Five small cameras stick out behind a block on a placing head. Their leads need protection and a place to plug in.

- The block is 156 mm wide. Its top has M3 threads 45 mm left and right of the middle, 23 mm in front of the rear face.
- The cameras stand at 30 mm pitch, each 26 mm square and 30 mm long. Their tops lie 2 mm below the block's top.
- Leave 35 mm behind them for the leads.
- Two 15-way D-sub plugs face backwards, 38 mm left and right, 16 mm below the block's top. Each needs a 25 x 10 mm opening and M3 screws 33 mm apart.
- One more lead comes in round the right-hand end.
- Nothing may reach below the block's underside, 29 mm under its top: boards pass there. Above, 40 mm is free, as far forward as the head's upright plate, which stands on the block 38 mm in front of the rear face.
- The head accelerates at up to 35 m/s², so keep it under 0.3 kg.
- 600 a year.

Dust and hands come from above and behind, and the plugs face backwards. Two faces are enough: a top that lies on the block, and a back wall for the plugs. The ends stay open, which lets the extra lead in and saves weight.

One bend in 1.5 mm DC01 sheet makes it. At 152 mm wide it stays within the block, and it weighs about 0.23 kg, so hard acceleration pulls on its two M3 screws with only 8 N. The top overlaps the block by 31 mm, which keeps it from tipping on those screws.

The wall stands 75 mm behind the block, and leaves 43 mm behind the cameras for the leads. It ends 1 mm above the block's underside. The plugs' M3 threads are cut straight into the sheet: three turns, enough for a plug and no loose nuts over a circuit board. It is painted black, against stray light.

The part in FreeCAD (millimetres):

```python
"""Camera cover. The block's top is at z = -40, its rear face at y = -115 and its middle at x = 0; +Y is forward."""

import FreeCAD as App
import Part
from FreeCAD import Vector
from math import sqrt

CENTRE = [(0, 0)]
SIDES = (-1, 1)


def both(points):
    """The points and their mirror images, left and right."""
    return [(side * u, v) for u, v in points for side in SIDES]


def pair(du, dv, middles=CENTRE):
    """Two opposite points about each middle."""
    return [(u + side * du, v + side * dv) for u, v in middles for side in SIDES]


CLEAR = {2: 2.4, 3: 3.4, 4: 4.5, 5: 5.5, 6: 6.6, 8: 9, 10: 11}
OPTICS_HALF = 78
OPTICS_Z = (-69, -40)
THIN, HOOD_SCREWS, CAMERA_BACK = 1.5, both([(45, -92)]), -190
PLUG_SCREWS = pair(16.5, 0)
CAMERA_PLUGS = both([(38, -56)])


def folded(front, back, top, bottom, t, start, end):
    """Bent sheet that lies below top and in front of back, from start to end along X; the inside radius is t."""
    y, z = back + 2 * t, top - 2 * t  # centre of the bend

    def line(a, b):
        return Part.LineSegment(Vector(start, *a), Vector(start, *b)).toShape()

    def bend(r):
        return Part.Arc(
            Vector(start, y, z + r),
            Vector(start, y - r / sqrt(2), z + r / sqrt(2)),
            Vector(start, y - r, z),
        ).toShape()

    section = Part.Wire([
        line((front, top), (y, top)),
        bend(2 * t),
        line((back, z), (back, bottom)),
        line((back, bottom), (back + t, bottom)),
        line((back + t, bottom), (back + t, z)),
        bend(t),
        line((y, top - t), (front, top - t)),
        line((front, top - t), (front, top)),
    ])
    return Part.Face(section).extrude(Vector(end - start, 0, 0))


def plug_holes(places, face):
    holes = []
    for x, z in places:
        opening = Part.makeBox(25, THIN, 10, Vector(x - 12.5, face, z - 5))
        corners = [e for e in opening.Edges if e.BoundBox.YLength > THIN / 2]
        holes.append(opening.makeFillet(1, corners))
        # Tapped holes, at the major diameter
        for u, _ in PLUG_SCREWS:
            holes.append(Part.makeCylinder(3 / 2, THIN, Vector(x + u, face, z), Vector(0, 1, 0)))
    return holes


top = OPTICS_Z[1] + THIN
part = folded(HOOD_SCREWS[0][1] + 8, CAMERA_BACK, top, OPTICS_Z[0] + 1, THIN, 2 - OPTICS_HALF, OPTICS_HALF - 2)
holes = [Part.makeCylinder(CLEAR[3] / 2, THIN, Vector(x, y, OPTICS_Z[1])) for x, y in HOOD_SCREWS]
holes += plug_holes(CAMERA_PLUGS, CAMERA_BACK)

result = part.cut(holes)
Part.show(result)
```
